A precision profile rail, 3,480 mm long and 34 mm wide, has to run true on top of a welded steel tube that is never machined. Design the piece between them.

- The rail has M8 screws at 80 mm pitch on its centre line, 20 mm from each end; they go on into threads in the tube.
- The tube's top is flat over 68 mm, but out of true by a millimetre or so.
- Neighbouring points under the rail must be level to 0.03 mm, and the rail needs a straight edge to be pushed against.
- Runner blocks 70 mm wide pass 7.5 mm above the rail's underside and load it with up to 15 kN each, up or down.
- No more than 15 mm between tube and rail.
- The mill takes 1.8 m. There are two rails in a machine and 12 machines a year.

The accuracy can't come from the tube, so it is milled into a loose piece that is then levelled in place. Two pieces of 1,740 mm carry one rail and fit the mill, which makes 48 a year. They are not butted but lie 20 mm apart: their end holes are 30 mm from their ends, so the rail's 80 mm pitch runs on across the gap. At its outer end each piece stands out 10 mm past the rail.

I start from flat S355 bar, 60 mm wide. One set-up mills the seat down to 9 mm and leaves a kerb 3 mm higher along one edge, 17 mm from the centre line. The rail's flank stands against it. The runner blocks still pass 4.5 mm above the kerb.

Four pairs of M6 threads, 560 mm apart and 47 mm across, take jack screws. They lift the seat off the crooked tube until it is level; epoxy then fills the 2 mm or so below and carries the load over the whole area. Twenty-two 9 mm holes let the rail's screws pass into the tube, so they clamp rail, seat and bed together.

CAD program (FreeCAD, mm):

```python
"""Rail seat."""

import FreeCAD as App
import Part
from FreeCAD import Vector

CLEAR = {3: 3.4, 4: 4.5, 5: 5.5, 6: 6.6, 8: 9, 10: 11, 12: 13.5, 16: 17.5}
EDGE_BREAK = 0.3  # of the cut edges that a hand meets; on laser-cut and sawn pieces too long for the tumbler they are brushed so by hand
RAIL_SEAT = (60, 9)
KERB = 3
SEAT_LENGTH, SEAT_SCREWS = 1740, 22  # two seats carry one rail, as the mill takes only 1800
JACKS = 4
JACK_PITCH = 560
JACK_SPAN = 47
RAIL_W = 34
RAIL_PITCH = 80


def both(pitch):
    return -pitch / 2, pitch / 2


def row(count, pitch, middle=0):
    return [middle + (k - (count - 1) / 2) * pitch for k in range(count)]


SEAT_HOLES = [Part.makeCylinder(CLEAR[8] / 2, RAIL_SEAT[1], Vector(x, 0, 0)) for x in row(SEAT_SCREWS, RAIL_PITCH)]
JACK_THREADS = [Part.makeCylinder(6 / 2, RAIL_SEAT[1] + KERB * (y > 0), Vector(x, y, 0))
                for y in both(JACK_SPAN) for x in row(JACKS, JACK_PITCH)]

half, top = RAIL_SEAT[0] / 2, RAIL_SEAT[1]
profile = [(-half, 0), (half, 0), (half, top + KERB), (RAIL_W / 2, top + KERB), (RAIL_W / 2, top), (-half, top)]
points = [Vector(-SEAT_LENGTH / 2, y, z) for y, z in profile]
seat = Part.Face(Part.makePolygon(points + points[:1])).extrude(Vector(SEAT_LENGTH, 0, 0))

end_edges = [e for e in seat.Edges if abs(abs(e.CenterOfMass.x) - SEAT_LENGTH / 2) < 1e-4]
seat = seat.makeChamfer(EDGE_BREAK, end_edges)
seat = seat.cut(SEAT_HOLES + JACK_THREADS)

result = seat
Part.show(result)
```
